The last shaft of a robot's wheel drive takes torque from a gear wheel to a chain sprocket.

Distances run from the gear wheel's inner face:
- Gear wheel: 0 to 10 mm, bore 10 mm, 3 mm key, pressed on.
- Ball bearings, 12 mm bore and 8 mm wide: 14 to 22 mm and 32 to 40 mm. Their outer rings are held from outside, so the shaft must keep the inner rings apart.
- Sprocket: hub from 45.4 to 67.4 mm, bore 12 mm, 4 mm key, slid on by hand and held by set screws.
- Torque reaches 6.8 N m in both directions. The chain pulls 305 N at 66 mm.
- The gear wheel goes on after both bearings.

Two shafts a year.

Bending is worst at the outer bearing: 305 N x 30 mm = 9.2 N m, or 54 MPa in a 12 mm shaft, with 20 MPa of torsion. 42CrMo4 carries that with a wide margin, also where the direction reverses, and needs no hardening here.

The shaft is turned, its keyways are milled and its seats ground. A collar 16 mm across, from 22 to 32 mm, spaces the bearings, which go on from opposite ends. The gear's seat is smaller than the bearings' bore, so the inner bearing passes over it and the step at 10 mm stops the wheel.

The gear's seat is 0.02 mm over size for a press fit. The bearing seats are 0.006 mm over. The sprocket's seat is 0.02 mm under, so it slides on. The shaft ends at 68 mm, just past the hub.

CAD program (FreeCAD, mm):

```python
"""Output shaft."""

import FreeCAD as App
import Part
from FreeCAD import Vector

LEAD_IN = 0.5
HOUSING_L = 109
DRIVE_X, MOUNT_X = 47, 170  # from the robot's middle: the drive's inner end, and its mounting face
BELL_T = MOUNT_X - DRIVE_X - HOUSING_L
BULKHEAD = 77
BULKHEAD_T = 8
FACE = 10
GEAR_SEAT_D = 10
PRESS = 0.02
FIRST_STAGE = BULKHEAD + BULKHEAD_T + 2
SECOND_STAGE = FIRST_STAGE + FACE + 1
OUT_BEARING = (12, 28, 8, 17.1)
BEARING_FIT = 0.006
NOSE_L = 17
LIP = (22, 2)
BELL_L = BELL_T + NOSE_L
INNER_BEARING = 3
OUTER_BEARING = BELL_L - LIP[1] - OUT_BEARING[2]
SPROCKET_X = 211
SHAFT_L = SPROCKET_X + 2 - DRIVE_X - SECOND_STAGE
COLLAR_D = 16
COLLAR = tuple(HOUSING_L - SECOND_STAGE + z for z in (INNER_BEARING + OUT_BEARING[2], OUTER_BEARING))
KEYS = {2: (8, 1.2, 1), 3: (8, 1.8, 1.4), 4: (16, 2.5, 1.8)}  # DIN 6885 width: length, depth in shaft, depth in hub
SPROCKET_KEY_AT = SHAFT_L - 12
UP = Vector(0, 0, 1)


def half_section(points):
    """Half the section of a round piece, from (diameter, z) corners."""
    corners = [Vector(d / 2, 0, z) for d, z in points]
    return Part.Face(Part.makePolygon(corners + corners[:1]))


def shaft_keyway(d, z, key):
    length, depth, _ = KEYS[key]
    x, r = d / 2 - depth, key / 2
    low, high = z - length / 2, z + length / 2
    a, b = Vector(x, -r, low + r), Vector(x, -r, high - r)
    c, e = Vector(x, r, high - r), Vector(x, r, low + r)
    slot = Part.Wire([
        Part.LineSegment(a, b).toShape(),
        Part.Arc(b, Vector(x, 0, high), c).toShape(),
        Part.LineSegment(c, e).toShape(),
        Part.Arc(e, Vector(x, 0, low), a).toShape(),
    ])
    return Part.Face(slot).extrude(Vector(key, 0, 0))


GEAR_FIT_D = GEAR_SEAT_D + PRESS
SHAFT_D = OUT_BEARING[0] + BEARING_FIT
SPROCKET_SEAT, SPROCKET_SEAT_D = COLLAR[1] + OUT_BEARING[2] + 1, OUT_BEARING[0] - PRESS

shaft = half_section([(0, 0), (GEAR_FIT_D - 2 * LEAD_IN, 0), (GEAR_FIT_D, LEAD_IN), (GEAR_FIT_D, FACE), (SHAFT_D, FACE), (SHAFT_D, COLLAR[0]), (COLLAR_D, COLLAR[0]), (COLLAR_D, COLLAR[1]), (SHAFT_D, COLLAR[1]),
                      (SHAFT_D, SPROCKET_SEAT), (SPROCKET_SEAT_D, SPROCKET_SEAT + 1), (SPROCKET_SEAT_D, SHAFT_L - LEAD_IN), (SPROCKET_SEAT_D - 2 * LEAD_IN, SHAFT_L), (0, SHAFT_L)]).revolve(Vector(0, 0, 0), UP, 360)
shaft = shaft.cut(shaft_keyway(GEAR_SEAT_D, FACE / 2, 3))
shaft = shaft.cut(shaft_keyway(OUT_BEARING[0], SPROCKET_KEY_AT, 4))

result = shaft
Part.show(result)
```
